- Job: carry a solenoid striker from a post outside a steel pan, over the rim, to its note.
- Datum: the post's axis at its top end. The post is 10 mm stainless threaded rod; a nut begins 62 mm down.
- Ball centre as it meets the note: 77 mm out, 9 mm to the right looking outward from the post, 81 mm down. The plunger leans 14 degrees, its top away from the post.
- The solenoid is 15 mm deep and 16 mm across its mounting sides, with M3 holes 23.8 and 39.8 mm up the plunger's line from that ball centre. Its body begins at 16.8 mm. It must slide 2 mm either way.
- Pan rim: between 20 and 25 mm out, top 47.5 mm down. It must not be touched.
- The coil's two leads pass from one side to the other.
- Force: 4 N pulses, 12 a second.
- Needed: one a year.

The rim is the difficulty: the arm has to cross it low and then drop further to the note. I cut a flat blade from 1.9 mm stainless 304 by laser, which allows any outline for one piece, and weld it to the stainless post.

The root is 44 mm high, a long weld line that keeps the blade upright on a thin rod, and it ends above the nut. The lower edge stays level until 22 mm out and passes about 3 mm over the rim. A straight edge from root to nose would lie some 4.5 mm lower there and hit it. From 22 mm out, over the middle of the rim, the blade slopes down to the lower end of the solenoid.

Strength is no issue: 4 N at 77 mm on a section of 1.9 x 44²/6 = 613 mm³ is 0.5 MPa.

Two slots, 3.4 mm wide and 7.4 mm long, follow the plunger's lean and give the 2 mm of adjustment either way. A 5 mm hole near the lower edge takes the leads in a grommet.

CAD program (build123d, mm):

```python
"""Arm 7."""

from collections import namedtuple
from math import cos, radians, sin, sqrt, tan
from build123d import *

INCH = 25.4
CLEAR = {3: 3.4, 4: 4.5, 5: 5.5, 6: 6.6, 8: 9, 10: 11}
THIN_NUT_H = 1.5
CASTOR_H = 150
BASE_T = 2.28
DECK = CASTOR_H + BASE_T  # the base's top face
SHEET_T = 1.9
BEND_R = 2
BAR_W = 1.125 * INCH
BRIDGE_W = 394
PAN_H, PAN_TILT = 190, 4  # above the deck; set nose-up on its bolts
RIM_TOP = 12.5
BOWL_DEPTH = 59
BOWL_R = 400
BOWL_CENTRE_Z = RIM_TOP - BOWL_DEPTH + BOWL_R
Post = namedtuple("Post", "x y length wires")  # wires: the side on which the leads come down
POST_D = 10
FRONT_LEFT, FRONT_RIGHT = Post(-83, -174, 285, -10), Post(109, -160, 272, 40)
REAR_LEFT, REAR_RIGHT = Post(-101, 168, 264, 20), Post(130, 145, 270, 165)
STROKE = 5
BALL_D = 16
BALL_FLAT = 7.3
BUFFER_T = 3
FRAME_W = 16
FRAME_Z = BALL_FLAT + THIN_NUT_H + BUFFER_T
FRAME_SCREWS = (FRAME_Z + 7, FRAME_Z + 23)
ARM_ROOT_H, ARM_NOSE = 44, 9
ARM_SLOT_L, WIRE_HOLE_D, ARM_CORNER_R = 11, 5, 1.5
GAP_SETTING = 2  # each solenoid slides so far either way under its screw heads
TIP_HOLE, ROOT_HOLE = (23, 6), (16, 6)  # along and above the lower edge, from the nose and from the root
ARM_BOLT_H = {-1: 231, 1: 259}  # left and right upright, above the deck
Striker = namedtuple("Striker", "root top heading reach side lean tip key note knee chin hides", defaults=[0, 0, None])
STRIKERS = {
    1: Striker(FRONT_LEFT, 272, 71, 80, -1, 24, 42, 79, 96),  # G5, 784 Hz
    2: Striker(-1, 253, -19, 95, 1, 20, 50, 76, 109, 24),  # E5, 659 Hz
    3: Striker(REAR_LEFT, 251, -59, 76, -1, 24, 46, 81, 89),  # A5, 880 Hz
    4: Striker(REAR_LEFT, 251, -34, 111, 1, -4, 41, 85, 76, chin=4, hides=3),  # C#6, 1109 Hz
    5: Striker(REAR_RIGHT, 257, -126, 94, -1, 26, 48, 74, 118),  # D5, 587 Hz
    6: Striker(1, 269, 180, 87, -1, 22, 48, 78, 99),  # F#5, 740 Hz
    7: Striker(FRONT_RIGHT, 260, 144, 77, -1, 14, 52, 83, 80, 22),  # B5, 988 Hz
}


def polar(radius, angle):
    return radius * cos(radians(angle)), radius * sin(radians(angle))


def facing(at, way):
    """A place whose z points along way."""
    return Plane(origin=at, z_dir=way).location


def point(place, *xyz):
    return (place * Pos(*xyz)).position


PAN_PLACE = Pos(0, 0, DECK + PAN_H) * Rot(-PAN_TILT, 0, 0)
BOWL_CENTRE = point(PAN_PLACE, 0, 0, BOWL_CENTRE_Z)


def on_post(s):
    return isinstance(s.root, Post)


def tab_turn(s):
    """The tab of a bolted arm points to the rear: its angle from the blade's backward line."""
    return (-90 - s.heading + 180) % 360 - 180


def tab_setback(s):
    return (BEND_R + SHEET_T / 2) * tan(radians(abs(tab_turn(s)) / 2))


def arm_place(s):
    """x runs along the arm from the post's axis or the tab's corner; z = 0 is the root's top."""
    x, y = s.root[:2] if on_post(s) else (s.root * (BRIDGE_W + SHEET_T) / 2, -BAR_W / 2 - tab_setback(s))
    return Pos(x, y, DECK + s.top) * Rot(0, 0, s.heading)


def note_rise(s):
    return BOWL_R - sqrt(BOWL_R ** 2 - (s.note / 2) ** 2)


def blow(s):
    """The ball's centre as it meets the crown of its note."""
    at = point(arm_place(s), s.reach, s.side * (SHEET_T + FRAME_W) / 2, 0)
    radius = BOWL_R - note_rise(s) - BALL_D / 2
    return Vector(at.X, at.Y, BOWL_CENTRE.Z - sqrt(radius ** 2 - (at.X - BOWL_CENTRE.X) ** 2 - (at.Y - BOWL_CENTRE.Y) ** 2))


def on_arm(s, across, along):
    """A point of the arm's face, given across and along the plunger from the resting ball."""
    a, along = radians(s.lean), along + STROKE
    return s.reach + across * cos(a) + along * sin(a), blow(s).Z - DECK - s.top - across * sin(a) + along * cos(a)


def striker_place(s):
    return Pos(blow(s)) * Rot(0, 0, s.heading) * Rot(0, s.lean, 0) * Pos(0, 0, STROKE)


def screw_seats(s):
    """Under the heads of the solenoid's two screws; z points away from the arm."""
    return [striker_place(s) * facing((0, -s.side * (FRAME_W / 2 + SHEET_T), z), (0, -s.side, 0)) for z in FRAME_SCREWS]


def arm_outline(s):
    """From the root's top over the tip to the root's foot."""
    root = POST_D / 2 if on_post(s) else 2 * BEND_R + SHEET_T
    knee = [(s.knee, -ARM_ROOT_H)] if s.knee else []
    return [(root, 0), on_arm(s, ARM_NOSE, s.tip), on_arm(s, ARM_NOSE, FRAME_Z - s.chin), *knee, (root, -ARM_ROOT_H)]


def driver_holes(s):
    """Where a straight driver crosses this arm on its way to the screws that the arm hides."""
    seats = [arm_place(s).inverse() * seat for seat in screw_seats(STRIKERS[s.hides])] if s.hides else []
    return [(at.X, at.Z) for at in (Plane.XZ.intersect(Axis(seat)) for seat in seats)]


def tip_hole(s):
    if s.hides:  # the lower of the driver's holes takes the leads afterwards
        return driver_holes(s)[0]
    nose, back = (Vector(corner) for corner in arm_outline(s)[2:4])
    along = (back - nose).normalized()
    at = nose + along * (TIP_HOLE[0] + s.chin) + Vector(along.Y, -along.X) * TIP_HOLE[1]
    return at.X, at.Y


def wire_holes(s):
    return [tip_hole(s)] if on_post(s) else [tip_hole(s), (ROOT_HOLE[0], ROOT_HOLE[1] - ARM_ROOT_H)]


def arm_cutouts(s):
    """Two slots along the plunger for the solenoid's screws, and the holes for its leads."""
    with BuildSketch() as cutouts:
        with Locations(*[on_arm(s, 0, z) for z in FRAME_SCREWS]):
            SlotCenterToCenter(2 * GAP_SETTING, CLEAR[3], rotation=90 - s.lean)
        with Locations(*wire_holes(s), *driver_holes(s)[1:]):
            Circle(WIRE_HOLE_D / 2)
    return cutouts.sketch


def bent_strip(corners, thickness=SHEET_T, radius=BEND_R):
    """The section of a bent sheet, from the corners of its middle line."""
    with BuildSketch() as section:
        with BuildLine():
            FilletPolyline(*corners, radius=radius + thickness / 2)
        trace(line_width=thickness)
    return section.sketch


s = STRIKERS[7]

outline, cutouts = arm_outline(s), arm_cutouts(s)
with BuildPart() as blade:
    with BuildSketch(Plane.XZ) as face:
        Polygon(*outline[::-1], align=None)
        fillet(face.vertices().sort_by(Axis.X)[-2:], ARM_CORNER_R)
        add(cutouts, mode=Mode.SUBTRACT)
    extrude(amount=SHEET_T / 2, both=True)
    if not on_post(s):  # a slotted tab wraps round the upright
        way = 180 + tab_turn(s)
        section = bent_strip([outline[0], (0, 0), polar(tab_setback(s) + BAR_W, way)])
        extrude(section, amount=ARM_ROOT_H, dir=(0, 0, -1))
        slot_at = (*polar(tab_setback(s) + BAR_W / 2, way), ARM_BOLT_H[s.root] - s.top)
        with BuildSketch(Plane(origin=slot_at, x_dir=(0, 0, 1), z_dir=polar(1, way + 90))):
            SlotOverall(ARM_SLOT_L, CLEAR[5])
        extrude(amount=SHEET_T, both=True, mode=Mode.SUBTRACT)

result = blade.part
```
